We need a bearing washer for the hand-folded arm joint of a field drone. A 15 mm thick aluminium tongue turns in a 16.16 mm aluminium fork on a 6 mm vertical pin. One washer goes above the tongue and one below, so each has 0.58 mm of room. The tongue's eye is 12 mm across, and nothing may stick out past it.

The lower washer carries the outer arm's weight, 19 N, while the arm swings 137°. That weight acts 0.4 m out from the pin, which takes the tilting moment of 7.5 N m in the tongue's 6.05 mm bore. In flight the joint is locked and the washer is idle. Grit, water and crop chemicals get in, and nobody will grease it. Each craft takes eight, so 800 a year.

PTFE suits a joint that is never greased: it slides dry on aluminium and resists the chemicals. The washer is cut by water jet from 0.5 mm sheet, so 800 a year need no die. It must not be cut by laser, which turns PTFE into poisonous fumes.

Two washers and the tongue make 16.0 mm in the 16.16 mm fork, which leaves 0.16 mm in all for free turning. The outside is 11 mm, half a millimetre inside the eye's edge all round. The 6.3 mm bore clears the pin. Spread over 64 mm² of face, 19 N is 0.3 MPa. But the overhanging arm tilts the tongue by the pin's play, 0.05 mm in 15 mm or 0.2°, so the washer bears near one edge. Even on a tenth of the face, 19 N is 3 MPa, which PTFE stands for a slow swing by hand. The washers would jam in the fork only at 0.16 mm in 11 mm, or 0.8°, so the pin takes the moment and they don't.

CAD program (FreeCAD, mm):

```python
"""Hinge shim."""

import FreeCAD as App
import Part
from FreeCAD import Vector

PIN_D = 6
KNUCKLE = 6
SHIM_T = 0.5


def make_ring(d, bore, high):
    return Part.makeCylinder(d / 2, high).cut(Part.makeCylinder(bore / 2, high))


HINGE_SHIM = (2 * KNUCKLE - 1, PIN_D + 0.3, SHIM_T)

result = make_ring(*HINGE_SHIM)
Part.show(result)
```
